Under the mounting plate of a wheelchair arm lies a gearmotor with two leads, where knees, bags and rain can reach it. It needs a cover. Datum: column axis, plate underside z 0, mm.
- Motor: 22 thick, from z −4 to −26, its head centred at (−72, −26), its tail ending near (−111, 56).
- Column: 120 across, with a flange of 130 down to z −4 and screw heads under it to z −7. Screw heads stand 2.2 proud of it at z −40, and the cover must pass them as it is lowered. The motor's lead enters the column at 160°, z −19. The other lead comes down through the plate at (−94, −8) and runs to the motor's tail.
- The arm slides off the chair between two fixed dock arms at y −52 and y 66, joined at x −126. The cover travels with it.
- M3 threads in the plate at (−57, −44) and (−87.5, 51).
- Water must not stay inside.
- Ten a year; removable with one hand tool.

The outline is an odd one: it follows a slanting motor, keeps off the dock's arms and wraps round a column. For ten a year, sintered PA12 gives that without a tool. It is dyed black.

It is a tub 28.5 mm deep with a 1.6 mm wall, which leaves 0.9 mm under the motor. At y −49.5 and 64.5 it clears the dock's arms by 2.5 and 1.5 mm. The side toward the column has no wall. The tub ends there on a 125.2 mm circle, so the column closes it with a gap of 2.6 mm. That gap lets the cover down past the 2.2 mm screw heads, and water that reaches it drains through it. But the floor is flat, and walled at its far end, 28 mm beyond the gap in y. Tilted 1:12 along y toward that end, a tub with no other drain would keep a pool 28 / 12 = 2.3 mm deep. So the floor has two 5 mm drain holes in its outer corners, at (−114, 56) and (−82, −41). Along y they end 2 mm short of its rounded edge, so at that tilt a film of 2 / 12 = 0.2 mm is left to dry. The top is cut back to 130.8 mm for the flange and its screws.

Two 9 mm posts run the full height, so the M3 screws press on the plate and not on the thin floor. Their heads are sunk 3.5 mm. The floor's outer edge is rounded to 4 mm, where legs may touch it. Carried down to the floor's underside, the post at (−57, −44) would stand up to 1 mm out of that rounding, with a sharp edge. So both posts grow out of the floor from 1.5 mm above its underside, and nothing stands out of the rounding.

CAD program (FreeCAD, mm):

```python
"""Motor cover. A tub under the mounting plate that shuts the swivel motor and both its leads in. It comes off past the column's screws, and drains there and through two holes in its floor. Here z 0 is the mounting plate's top; its underside, the brief's z 0, lies at z -15"""

import FreeCAD as App
import Part
from FreeCAD import Vector
from math import acos, sin, tan

CLEAR = {2: 2.4, 2.5: 2.9, 3: 3.4, 4: 4.5, 5: 5.5, 6: 6.6}
PLATE_T = 15
COLUMN_D = 120
FLANGE_D = 130
TUB_H, TUB_WALL, TUB_EDGE, TUB_POST, TUB_SCREWS, TUB_SCREW_SUNK = 28.5, 1.6, 4, 9, [(-57, -44), (-87.5, 51)], 3.5  # the motor cover
TUB_OUTLINE = [(-35, -35), (-49.5, -49.5, 5), (-86, -49.5, 10), (-122.5, 29, 30), (-122.5, 64.5, 10), (-92, 64.5, 10), (-41, 29)]
TUB_DRAINS, TUB_DRAIN_D = [(-114, 56), (-82, -41)], 5  # in the floor's outer corners, which the gap at the column can't drain


def outline(points):
    """A face through corners (x, y) or (x, y, radius)."""
    corners = []
    for before, here, after in zip(points[-1:] + points[:-1], points, points[1:] + points[:1]):
        p = Vector(*here[:2], 0)
        if len(here) == 2:
            corners.append([p])
            continue
        a, b = ((Vector(*q[:2], 0) - p).normalize() for q in (before, after))
        half = acos(a.dot(b)) / 2
        middle = (a + b).normalize()
        corners.append([p + a * (here[2] / tan(half)), p + middle * (here[2] * (1 / sin(half) - 1)), p + b * (here[2] / tan(half))])
    edges = []
    for corner, following in zip(corners, corners[1:] + corners[:1]):
        if len(corner) == 3:
            edges.append(Part.Arc(*corner).toShape())
        if (corner[-1] - following[0]).Length > 1e-5:
            edges.append(Part.makeLine(corner[-1], following[0]))
    return Part.Face(Part.Wire(edges))


def rod(d, at, z0, z1):
    """An upright cylinder from z0 to z1."""
    return Part.makeCylinder(d / 2, z1 - z0, Vector(*at, z0))


floor = -PLATE_T - TUB_H

face = outline(TUB_OUTLINE)
face.translate(Vector(0, 0, floor))
cover = face.extrude(Vector(0, 0, TUB_H))
edges = [e for e in cover.Edges if abs(e.CenterOfMass.z - floor) < 1e-4 and e.CenterOfMass.x < -42]
cover = cover.makeFillet(TUB_EDGE, edges).Solids[0]
top = max(cover.Faces, key=lambda f: f.CenterOfMass.z)
cover = cover.makeThickness([top], -TUB_WALL, 1e-4, True)

cover = cover.cut(rod(COLUMN_D + 5.2, (0, 0), floor, -PLATE_T))
cover = cover.cut(rod(FLANGE_D + 0.8, (0, 0), -PLATE_T - 7.5, -PLATE_T))

foot = floor + TUB_WALL - 0.1  # inside the floor's thickness, so that no post stands out of its rounded edge
cover = cover.multiFuse([rod(TUB_POST, at, foot, -PLATE_T) for at in TUB_SCREWS]).removeSplitter()

for at in TUB_SCREWS:
    cover = cover.cut(rod(CLEAR[3], at, floor, -PLATE_T))
    cover = cover.cut(rod(6, at, floor, floor + TUB_SCREW_SUNK))
for at in TUB_DRAINS:
    cover = cover.cut(rod(TUB_DRAIN_D, at, floor, floor + TUB_WALL + 0.3))

result = cover.removeSplitter()
Part.show(result)
```
